- Upper cheek of a folding two-blade propeller's hub. It holds the top ends of the blade pivots, so that they are supported on both sides of the blade.
- Datum: the propeller's axis, x toward the blades.
- Hub block below: four M4 screws at (±12, ±11).
- Pivots: round sleeves, 11.97 mm across, at (±38, 0), with an 18 mm flange that lies on top of the plate.
- A nylon washer, 30 mm across, runs against the underside round each pivot.
- Each 0.215 kg blade pulls outward with 6.4 kN at 3,300 rpm. Half of that, 3.2 kN, comes to each pivot hole here.
- Rain, dust and spray.
- 800 a year.

3.2 kN pulls outward at each end, so this is a flat tension link: 4 mm 6061-T6, laser cut.

The outline is a slot shape, 110 x 34 mm, rounded about each pivot. It covers the 30 mm washers fully and leaves 11 mm of metal outside each hole. Beside a hole the section sees 3,200 / (22 x 4) = 36 MPa, and the hole's wall 3,200 / (12 x 4) = 67 MPa. Both are far below what the alloy bears, which suits a load that returns on every flight.

The two pivot holes are finished to 12 mm after the laser, because a loose pivot would let the blade rock. The four screw holes are 4.5 mm; they only clamp, and the pivots set the plate's position.

The part in build123d (millimetres):

```python
"""Hub plate."""

from build123d import *

BLADE_R = 38
HUB_W = 34
HUB_PLATE_T = 4
HUB_HOLES = [(x, y) for x in (-12, 12) for y in (-11, 11)]
PIVOT_D = 12
CLEAR = {3: 3.4, 4: 4.5, 5: 5.5, 6: 6.6, 8: 9}
DOWN = (Align.CENTER, Align.CENTER, Align.MAX)
SIDES = (-1, 1)


def drilled(places, d, depth):
    with Locations(*places):
        Cylinder(d / 2, depth, align=DOWN, mode=Mode.SUBTRACT)


def hub_outline():
    with BuildSketch() as outline:
        SlotCenterToCenter(2 * BLADE_R, HUB_W)
    return outline.sketch


BLADE_PIVOTS = [(side * BLADE_R, 0) for side in SIDES]
drill = True

with BuildPart() as plate:
    extrude(hub_outline(), HUB_PLATE_T)
    drilled([Pos(x, y, HUB_PLATE_T) for x, y in HUB_HOLES], CLEAR[4], HUB_PLATE_T)
    if drill:
        drilled([Pos(x, y, HUB_PLATE_T) for x, y in BLADE_PIVOTS], PIVOT_D, HUB_PLATE_T)

result = plate.part
```
